When a window handle is locked, this piece joins its lever to a fixed steel sleeve. Datum: sash z = 0, spindle axis.

- Slides along z in the lever's aluminium neck: well 15.2 mm wide, y 12.3 to -18.6, corners R1.6, widened to a 21 mm circle round the axis, floor at z 31. These are its sizes at the floor; toward the sash its walls open by 1° a side. A post, 15.6 mm tapering to 16.0, stands in it, cut away for the cam by a 10 mm bore at y -10, down to z 21.5.
- Sleeve: 20 mm outside, 16 inside, top at z 17.1. A bush pressed into it, 14 mm inside and 16 outside, stands up to z 18.0. Four notches, 39.6° wide at 40, 140, 220 and 320°, go down to z 14.0 with R1 roots.
- Two 3 N springs, 3.4 mm across, press at (5.5, 8.9) and (-5.5, -16.3), from z 26 upward.
- A 9.4 mm cam turns at y -10. Its track, 2.8 to 4.7 mm from the cam's axis on the -x side, starts at z 23.4 and lifts the bolt 3.8 mm, 4.5 at its crest.
- Forced once with 100 Nm; it may bend but not break.
- Greased, indoors. Make 200,000 a year.

A ring with four dogs shares the load: 100 / (4 x 0.009) = 2.8 kN each. Standing 2.5 mm deep in the notches, they bear on about 1.8 x 2.1 mm, at 730 MPa. So it is 42CrMo4, tempered to a tough 38 HRC, and metal injection moulded, since the shape would be slow to mill.

The dogs are 38° wide, with 0.8° of play a side. Their tips are bevelled over 0.4 mm to find the notches, and R1 roots join them to the body.

Two wings, 15 x 30.7 mm overall and 7.7 mm thick, spread the torque along the well's soft aluminium walls and carry the springs. The bore is 16.2 mm, clear of the post at the top of the stroke.

A 10 mm opening lets the cam through and leaves legs of 2.5 mm beside it. They are the weak spot and will yield at full torque. From one leg a rounded nib reaches over the track, slightly conical so that it lies on the ramp along a line.

The part in CadQuery (millimetres):

```python
"""Bolt."""

from math import radians, tan
import cadquery as cq

STEEL_DRAFT = 0.25
SLEEVE_D = 20
SLEEVE_TOP = 17.1
BUSH_BORE = 14
RING_D = 24
BOLT_BORE = 16.2
DOG_AT = 40
DOG_ANGLE = 38
DOG_IN, DOG_LEAD, LEAD_ANGLE, ROOT_R = 2.5, 0.4, 35, 1  # the rest of the stroke clears the dogs as the bolt leans on its nib
WING_W, WING_TOP, WING_BOTTOM, WING_R, BOLT_TOP = 15, 12.2, -18.5, 1.5, 26
NIB_W, NIB_R, NIB_TAPER, NIB_Z = 3, 2, 5, 23.6  # rides on the plug's cam
BOLT_Z = SLEEVE_TOP - DOG_IN
WING_Z = SLEEVE_TOP + ROOT_R + 0.2
LOCK_Y = -10
LOCK_DRILL = 10
TAIL_D = 5.6


def lean(height, angle):
    return height * tan(radians(angle))


def bolt_wings():
    """Seen along the spindle."""
    return cq.Sketch().rect(WING_W, WING_TOP - WING_BOTTOM).vertices().fillet(WING_R)


def bolt_dogs(angle, outer):
    """They match their notches every half turn: shut and tilted."""
    side = lean(outer, angle / 2)
    ring = (
        cq.Workplane("XY", origin=(0, 0, BOLT_Z))
        .circle(outer / 2)
        .circle(BUSH_BORE / 2)
        .extrude(WING_Z - BOLT_Z)
    )
    return (
        cq.Workplane("XY", origin=(0, 0, BOLT_Z + DOG_LEAD))
        .polyline([(0, 0), (outer, -side), (outer, side)])
        .close()
        .extrude(WING_Z - BOLT_Z - DOG_LEAD)
        .faces("<Z")
        .wires()
        .toPending()
        .extrude(-DOG_LEAD, taper=LEAD_ANGLE)
        .rotate((0, 0, 0), (0, 0, 1), DOG_AT)
        .intersect(ring)
        .mirror("XZ", union=True)
        .mirror("YZ", union=True)
    )


def bolt_nib():
    """Slightly conical, so that it lies on the cam along a line."""
    reach = (LOCK_DRILL - TAIL_D) / 2
    cone = cq.Solid.makeCone(
        NIB_R - lean(reach / 2, NIB_TAPER),
        NIB_R + lean(reach / 2, NIB_TAPER),
        reach,
        pnt=cq.Vector(-TAIL_D / 2 - 0.3, LOCK_Y, NIB_Z + NIB_R),
        dir=cq.Vector(-1, 0, 0),
    )
    return (
        cq.Workplane("XY", origin=(0, LOCK_Y, 0))
        .box(WING_W, NIB_W, BOLT_TOP, centered=(True, True, False))
        .intersect(cq.Workplane(obj=cone))
    )


# Drawn where it sits when locked
height = BOLT_TOP - BOLT_Z
bolt = bolt_dogs(DOG_ANGLE, RING_D).union(
    cq.Workplane("XY", origin=(0, 0, WING_Z)).circle(RING_D).extrude(BOLT_TOP - WING_Z)
)
bolt = (
    bolt.edges()
    .filter(lambda e: e.geomType() == "LINE" and abs(e.Center().z - WING_Z) < 0.01)
    .fillet(ROOT_R)
)
sleeve = cq.Solid.makeCone(
    SLEEVE_D / 2 - lean(height, STEEL_DRAFT), SLEEVE_D / 2, height, pnt=cq.Vector(0, 0, BOLT_Z)
)
bolt = bolt.intersect(cq.Workplane(obj=sleeve))
bolt = bolt.union(
    cq.Workplane("XY", origin=(0, (WING_TOP + WING_BOTTOM) / 2, BOLT_TOP))
    .placeSketch(bolt_wings())
    .extrude(WING_Z - BOLT_TOP, taper=STEEL_DRAFT)
)
for y, d in ((0, BOLT_BORE), (LOCK_Y, LOCK_DRILL)):  # room for the post, and for the plug's cam
    bore = cq.Solid.makeCone(d / 2 + lean(height, STEEL_DRAFT), d / 2, height, pnt=cq.Vector(0, y, BOLT_Z))
    bolt = bolt.cut(cq.Workplane(obj=bore))
bolt = bolt.union(bolt_nib())

result = bolt
```
